Forty right arms a year need the outboard half of an upper-arm housing, for indoor use. From the shoulder's roll axis (x forward, y outboard, z up), the fork above ends at z = -27 and turns ±90° about x = -8 in a bearing with a 23 mm outer ring at z = -32.8 to -28.8; its drive fills x -17.5 to 16.5, y ±10, z -59 to -36, with M2 holes underneath at ±6 mm from the axis both ways. The elbow drive's axis is z = -89, its case 20 x 23 x 34 mm with the tail up, 10° backward, an M2 hole 12.5 mm along it at y = 11.5, and 16 mm discs out to y = ±14.5; these carry the forearm, whose cheeks begin at y = ±14.6 and swing 120° forward. The inboard half meets at y = 0, with M2 screws at (x, z) = (-23, -31.55), (14.5, -32), (12.6, -84) and a 2.4 mm peg at (12.7, -88.5); either drive can stall at 0.88 N m. A three-wire lead comes down through the fork to the upper drive, and another goes on from there to the elbow's.

Bearing and drive share one axis, and if both fixed its height they would fight. Here the bearing fixes it, in a groove 4.05 mm wide with bevelled lips, milled after printing. The drive floats.

It is screwed to a leaf, 18 mm wide and 1.4 mm thick, that grows from the outer wall under the drive. Along the axis the leaf gives about 35 N/mm (12 x 1,700 x 4.1 / 13.3³). Against the stall torque it works edgewise: 880 N mm over 76 mm³ is 12 MPa.

The housing is PA12, powder-printed with its layers along the limb. Inserts at the seam take the three screws, one of them in a lug behind the bearing to clamp it. One round hole takes the peg.

At the elbow the wall is 1.5 mm thick and opened round the disc. A countersunk screw fixes that drive at one point without slip; two more, through the inboard half, keep it from turning about that point. Openings for the leads lie under the fork and between the two drives. Beside the upper one, the housing's 0.8 mm bevel leaves a top edge 0.8 mm thick (13.7 - 0.8 - 12.1). A bevel of 1.5 mm would leave only 0.1 mm, which won't print whole and could chafe the leads. The opening reaches as far inboard, so the inboard half's designer is asked for the same 0.8 mm bevel.

The part in build123d (millimetres):

```python
"""Upper arm outer right.

It is drawn as a left one, with y outboard, and mirrored at the end: in the result, outboard is -y.
"""

from functools import cache
from math import cos, radians, sin
from build123d import *

ARM_YAW_X = -8
UPPER_ARM = 89
GAP = 0.8
PLAY = 0.15
FLOAT = 0.4  # play at each face of a servo that slides sideways into a sintered slot
END_Y = 13
CORE_Y = 13.7
FACE = 14.5
FORK_BOTTOM = -27
ARM_TOP, ARM_STEP = FORK_BOTTOM - GAP, -60.5
ARM_BLOCK = [(-21, ARM_TOP), (18.2, ARM_TOP), (18.2, ARM_STEP), (-21, ARM_STEP)]
ARM_END = [
    (-19.5, -58), (17, -58), (17, -61), (8.2, -67.5), (8.6, -71), (16.5, -83), (13, -97), (5, -101.5), (-6, -101.5), (-11.5, -95),
    (-12.5, -82), (-15.8, -66), (-19.5, -61),
]
ARM_PANEL = [(-17, -29.5), (12, -29.5), (12, -50), (-17, -50)]
ARM_LEDGE = [(-18, -56), (15, -56), (15, -58.8), (-18, -58.8)]
SERVO_W = 20
SERVO_T = 23
HORN_D = 16
HORN_PCD = 12
SERVO = {"Servo": (9.5, 24.5, 6, 6, HORN_PCD), "Plain servo": (9.5, 24.5, 6, 0, 0), "Strong servo": (10, 30, 9.9, 4, 8)}
CASE_HOLES = (12.5, 20.5)
CASE_SQUARE = [(u * 6, v * 6) for u in (-1, 1) for v in (-1, 1)]  # and four in a plain servo's back
YAW_BEARING = (17, 23, 4)
M2_CLEAR = 2.2
INSERT_D = 3
BOSS_D = 6.5
FLAT_D, FLAT_BORE = 3.5, 4.1  # every screw that enters a servo is countersunk: its cone leaves the link no play to slip in
SHELL_GRIP = 2
CASE_GRIP = 1.5


def along(origin, way, x_dir=None):
    return Plane(origin, x_dir=x_dir, z_dir=way)


def slanted(angle):
    """Forward and up by an angle from the vertical."""
    return (sin(radians(angle)), 0, cos(radians(angle)))


X, Y, Z = Vector(1, 0, 0), Vector(0, 1, 0), Vector(0, 0, 1)
HUB_TOP = 20.5  # from a servo's middle to the plate that its hub hangs on
HUB_SEAT = (17.01, 4.2)
RING_AT = FACE + HUB_SEAT[1] - YAW_BEARING[2]
GROOVE_W, CLAMP_AT = YAW_BEARING[2] + 0.05, 15  # a split seat's milled width, and how far from its axis the screws draw it shut
LEAF_W, LEAF_T, LEAF_PAD, LEAF_SLIT = 18, 1.4, (3.5, 9), 0.6  # a yaw servo's leaf; where its pad begins and ends, past the axis
ELBOW_SERVO_SLANT = 10
ARM_YAW = along((ARM_YAW_X, 0, FORK_BOTTOM - HUB_TOP), Z, -X)
ELBOW = along((0, 0, -UPPER_ARM), Y, slanted(180 - ELBOW_SERVO_SLANT))
SEAT_LEAD = 0.3
ELBOW_WAY = [(15, -58), (15, -60), (6, -66.5), (-2, -66.5), (-2, -60.5), (8, -60.5), (8, -58)]
PEG_H = 2.5
PEG_HOLE = 2.8
PEG_SLOT = 0.6
ARM_PEGS = [(12.7, -88.5)]
HORN_SLOT = HORN_D / 2 + GAP  # half the opening that a horn turns in


def tail(case, face, grip=CASE_GRIP, holes=CASE_HOLES[:1]):
    """Screws in a servo's case, in the horn's face (1) or the back (-1)."""
    return [along(case.from_local_coords((-at, 0, face * (SERVO_T / 2 + grip))), case.z_dir * face) for at in holes]


def square(case):
    """Screws in the four holes of a plain servo's back."""
    return [along(case.from_local_coords((*at, -SERVO_T / 2 - CASE_GRIP)), -case.z_dir) for at in CASE_SQUARE]


def on_leaf(case, root):
    """Screws in those two of them that lie away from a leaf's root."""
    return [seat for seat, (_, y) in zip(square(case), CASE_SQUARE) if y * root < 0]


def sunk(seats, grip=SHELL_GRIP):
    """The mouths of the inserts under these screws."""
    return [seat.offset(-grip) for seat in seats]


ARM_YAW_CASE_SCREWS = on_leaf(ARM_YAW, -1)
ARM_CLAMP = (ARM_YAW_X - CLAMP_AT, ARM_TOP - BOSS_D / 2 - 0.5)  # a lug behind the yaw bearing
ARM_SCREWS = [along((x, -SHELL_GRIP, z), -Y) for x, z in (ARM_CLAMP, (14.5, -32), (12.6, -84))]
ELBOW_CASE_SCREWS = tail(ELBOW, 1), tail(ELBOW, -1, holes=CASE_HOLES)
PLANES = {"x": lambda at: Plane.YZ.offset(at), "y": lambda at: Plane.XZ.offset(-at), "z": lambda at: Plane.XY.offset(at)}
WAYS = {"x": X, "y": Y, "z": Z}


def outline(axis, at, corners):
    """A sketch square to an axis: corners are (y, z), (x, z) or (x, y)."""
    with BuildSketch(PLANES[axis](at)) as sketch:
        with BuildLine():
            Polyline(*[corner[:2] for corner in corners], close=True)
        make_face()
        for u, v, *radius in corners:
            if radius:
                fillet(sketch.vertices().sort_by_distance((u, v, 0))[0], radius[0])
    return sketch.sketch


def slab(axis, corners, start, end, bevel=(0, 0)):
    """An outline extruded along an axis, with the edges of its first and last face bevelled."""
    with BuildPart() as part:
        extrude(outline(axis, start, corners), end - start, dir=WAYS[axis])
        for size, last in zip(bevel, (0, -1)):
            if size:
                chamfer(part.edges().group_by(Axis((0, 0, 0), WAYS[axis]))[last], size)
    return part.part


def block(x, y, z, bevel=0):
    """A box between two x, two y and two z."""
    with BuildPart() as part:
        with Locations((sum(x) / 2, sum(y) / 2, sum(z) / 2)):
            Box(*(abs(b - a) for a, b in (x, y, z)))
        if bevel:
            chamfer(part.edges(), bevel)
    return part.part


def rod(axis, centre, d, start, end):
    """A cylinder along an axis, through a centre given as for an outline."""
    return Solid.make_cylinder(d / 2, end - start, Plane(PLANES[axis](start).from_local_coords(centre), z_dir=WAYS[axis]))


def turned(profile):
    """A profile of (radius, z) revolved about z."""
    with BuildPart() as part:
        revolve(outline("y", 0, profile), Axis.Z)
    return part.part


def cut(*tools):
    add(tools, mode=Mode.SUBTRACT)


def both_sides(half):
    """An outline of (x, y) for y above 0, closed by its mirror image."""
    return half + [(x, -y, *radius) for x, y, *radius in reversed(half)]


def countersinks(seats, grip, reach=4, d=M2_CLEAR):
    """Clearance holes for flat heads, counterbored from the head's top outward."""
    hole, bore, head = d / 2, FLAT_BORE / 2, FLAT_D / 2
    tool = turned([(0, -grip - 0.1), (hole, -grip - 0.1), (hole, hole - head), (bore, bore - head), (bore, reach), (0, reach)])
    cut(*(seat * tool for seat in seats))


def insert_holes(mouths, depth=5):
    """Holes for M2 heat-set inserts, with a lead-in."""
    tool = turned([(0, -depth), (INSERT_D / 2, -depth), (INSERT_D / 2, -0.3), (INSERT_D / 2 + 0.3, 0), (0, 0)])
    cut(*(mouth * tool for mouth in mouths))


def peg_holes(spots, seam, way):
    """A round hole places the half; a second peg only keeps it from turning, in a slot that points at that hole."""
    r, depth, ends = PEG_HOLE / 2, PEG_H + 0.5, (-PEG_SLOT / 2, PEG_SLOT / 2)
    flank = [(r + 0.2, 0), (r, 0.2), (r, depth)]
    hole = turned([(0, 0), *flank, (0, depth)])
    with BuildPart() as slot:
        add(slab("x", flank + [(-y, z) for y, z in reversed(flank)], *ends))
        with Locations(*((x, 0, 0) for x in ends)):
            add(hole)
    first, *others = (Vector(x, seam, z) for x, z in spots)
    cut(along(first, Y * way) * hole, *(along(at, Y * way, first - at) * slot.part for at in others))


def case_outline(kind, play=0):
    nose, tail_end, corner, *_ = SERVO[kind]
    return both_sides([(nose + play, SERVO_W / 2 + play, corner + play), (-tail_end - play, SERVO_W / 2 + play, 1)])


@cache
def servo_room(kind, back=0, front=0):
    """A servo's pocket, with play at its back and its horn's face, and the openings that its horn and idler turn in."""
    with BuildPart() as room:
        add(slab("z", case_outline(kind, PLAY), -SERVO_T / 2 - back, SERVO_T / 2 + front))
        add(rod("z", (0, 0), 2 * HORN_SLOT, -FACE if SERVO[kind][3] else 0, FACE))
    return room.part


def lead_in(axis, corners, mouth, way):
    """The flared mouth of a pocket with a convex outline, which opens toward way along the axis."""
    u0, v0 = (sum(corner[k] for corner in corners) / len(corners) for k in (0, 1))
    wider = [(u + 0.5 * (1 if u > u0 else -1), v + 0.5 * (1 if v > v0 else -1), *radius) for u, v, *radius in corners]
    with BuildPart() as flare:
        loft([outline(axis, mouth - 0.5 * way, corners), outline(axis, mouth, wider)], ruled=True)
    return flare.part


@cache
def yaw_slot():
    """The room of a yaw servo in a housing that is split on y = 0, flared into both halves."""
    nose, tail_end = SERVO["Plain servo"][:2]
    mouth = both_sides([(nose + PLAY, SERVO_T / 2 + FLOAT), (-tail_end - PLAY, SERVO_T / 2 + FLOAT)])
    with BuildPart() as slot:
        add([servo_room("Plain servo", FLOAT, FLOAT), lead_in("y", mouth, 0, 1), lead_in("y", mouth, 0, -1)])
    return slot.part


def leaf_room(root):
    x, y, z = LEAF_W / 2 + LEAF_SLIT, SERVO_W / 2 + PLAY, -SERVO_T / 2 - FLOAT
    return block((-x, x), (root * y, -root * (LEAF_PAD[1] + LEAF_SLIT)), (z - LEAF_T - LEAF_SLIT, z + 2 * FLOAT))


def leaf(root):
    """Behind a servo's back, rooted in the wall on that side of y; the ramp at its tip lets the servo slide in."""
    (near, tip), back = LEAF_PAD, -SERVO_T / 2
    wall, under, top = -SERVO_W / 2 - 1, back - FLOAT, back - FLOAT - LEAF_T
    side = [(wall, under), (near - FLOAT, under), (near, back), (tip - 1, back), (tip, under), (tip, top), (wall, top)]
    return slab("x", [(-root * y, z) for y, z in side], -LEAF_W / 2, LEAF_W / 2)


@cache
def yaw_seat(kind):
    """Round a horn, the seat of a 6703's outer ring: a groove with bevelled lips, the cap that only clamps it there, or a bore."""
    r, low = YAW_BEARING[1] / 2, RING_AT
    lip, roof, top = r - 1, low + GROOVE_W, low + YAW_BEARING[2]
    wall = {
        "groove": [
            (lip, low - SEAT_LEAD), (lip + SEAT_LEAD, low), (r, low), (r, roof), (lip + SEAT_LEAD, roof), (lip, roof + SEAT_LEAD), (lip, HUB_TOP),
        ],
        "cap": [(lip, low - FLOAT), (r, low - FLOAT), (r, HUB_TOP)],
        "bore": [(lip, low), (r, low), (r, top - SEAT_LEAD), (r + SEAT_LEAD, top), (r + SEAT_LEAD, HUB_TOP)],
    }
    return turned([(0, SERVO_T / 2), (lip, SERVO_T / 2), *wall[kind], (0, HUB_TOP)])


def half(solid, axis, start, end):
    """What lies of a solid between two planes."""
    spans = {name: (start, end) if name == axis else (-200, 200) for name in "xyz"}
    return solid & block(*spans.values())


@cache
def arm_skin():
    with BuildPart() as skin:
        add(slab("y", ARM_BLOCK, -CORE_Y, CORE_Y, bevel=(0.8, 0.8)))  # small, to leave an edge 0.8 thick beside the leads' window
        add(slab("y", ARM_END, -END_Y, END_Y, bevel=(1.2, 1.2)))
        add(slab("y", ARM_PANEL, CORE_Y, CORE_Y + 1, bevel=(0, 0.5)))
        add(slab("y", ARM_LEDGE, CORE_Y, CORE_Y + 0.6, bevel=(0, 0.4)))
        x, z = ARM_CLAMP
        add(slab("y", [(x + 3, z + 3.25), (x - 3, z + 3.25, 2.5), (x - 3, z - 3.25, 2.5), (x + 3, z - 6)], -3, 6))
    return skin.part


def yaw_window(x, half_width, z, radius):
    """The way of the arm's lead, wrapped round the yaw bearing: the fork's and the arm's still overlap at a quarter turn."""
    with BuildPart() as window:
        add(slab("z", both_sides([(x[1], half_width, 1), (x[0], half_width)]), *z))
        cut(rod("z", (ARM_YAW_X, 0), 2 * radius, *z))
    return window.part


@cache
def arm_body():
    with BuildPart() as body:
        add(arm_skin())
        cut(*(ARM_YAW * room for room in (yaw_slot(), yaw_seat("groove"), leaf_room(-1))), ELBOW * servo_room("Servo"))
        cut(yaw_window((-1.5, 11), 12.1, (-34, ARM_TOP), YAW_BEARING[1] / 2 + 1.6))
        # way of the lead, down to the yaw servo
        cut(block((5.5, 11), (-12.1, 12.1), (-37, -33)), block((6, 15.5), (-12.5, -9), (-58, -35.5)))
        cut(slab("y", ELBOW_WAY, -10, 10))  # and on to the elbow servo
    return body.part


@cache
def make_upper_arm_outer_left():
    with BuildPart() as arm:
        add(half(arm_body(), "y", 0, 20))
        countersinks(ELBOW_CASE_SCREWS[0], CASE_GRIP)
        add(ARM_YAW * leaf(-1))
        countersinks(ARM_YAW_CASE_SCREWS, CASE_GRIP, 0.5)
        peg_holes(ARM_PEGS, 0, 1)
        insert_holes(sunk(ARM_SCREWS))
    return arm.part


left = make_upper_arm_outer_left()

with BuildPart() as right:
    add(left)
    mirror(about=Plane.XZ, mode=Mode.REPLACE)

result = right.part
```
